Needed: ten dark windows a year, each to wrap round a 3D laser scanner in the neck of a shop robot. The scanner stands on the neck's axis and must look out in infrared with as little in its way as possible; people should not see in.

Interfaces, from the neck's vertical axis:
- Two rings, one above the other, with faces 132 mm apart. Each has a groove 2.6 mm wide and 4 mm deep, on a mean radius of 168 mm.
- At the rear a ventilation grille, 72 mm wide, fills the gap and laps over the window's ends.
- Four pillars inside reach out to a radius of 163 mm.
- The upper ring is lowered on last, and must not clamp the window.
- Knocks from bags and trolleys; wiped with household cleaner.

One strip bent to an open ring puts its only gap behind the grille, where the scanner is blind anyway. Separate panes would add seams to the view.

I choose smoked polycarbonate that passes infrared; it survives knocks that would crack acrylic. At 2 mm it slides in the 2.6 mm grooves and leaves 4 mm to the pillars. The strip is cut flat and bent hot round a drum. Sprung in cold, it would keep a strain of 2/336 = 0.6%, and with cleaner on it that invites cracks.

The height is 139.2 mm: the 132 mm between the rings plus both grooves, less 0.8 mm. It stands on the lower groove's floor and still reaches 3.2 mm into the upper one, unclamped. The arc is about 335 degrees, which leaves 0.5 mm beside the grille at each end.

CAD program (CadQuery, mm):

```python
"""Band pane."""

import math
import cadquery as cq

PLAY = 0.8
BAND_Z = 625
HEAD_Z = 787
BAND_RING_H = 15
PANE_R = 168
PANE_T = 2
GROOVE_DEPTH = 4
GRILLE_HALF = 36
BAND_CLEAR = HEAD_Z - BAND_Z - 2 * BAND_RING_H
PANE_H = BAND_CLEAR + 2 * GROOVE_DEPTH - PLAY
PANE_GAP = math.degrees(math.asin((GRILLE_HALF + 0.5) / (PANE_R - PANE_T / 2)))

result = (
    cq.Workplane("XZ")
    .moveTo(PANE_R, 0)
    .rect(PANE_T, PANE_H)
    .revolve(360 - 2 * PANE_GAP, (0, 0, 0), (0, 1, 0))
    .rotate((0, 0, 0), (0, 0, 1), 90 + PANE_GAP)
)
```
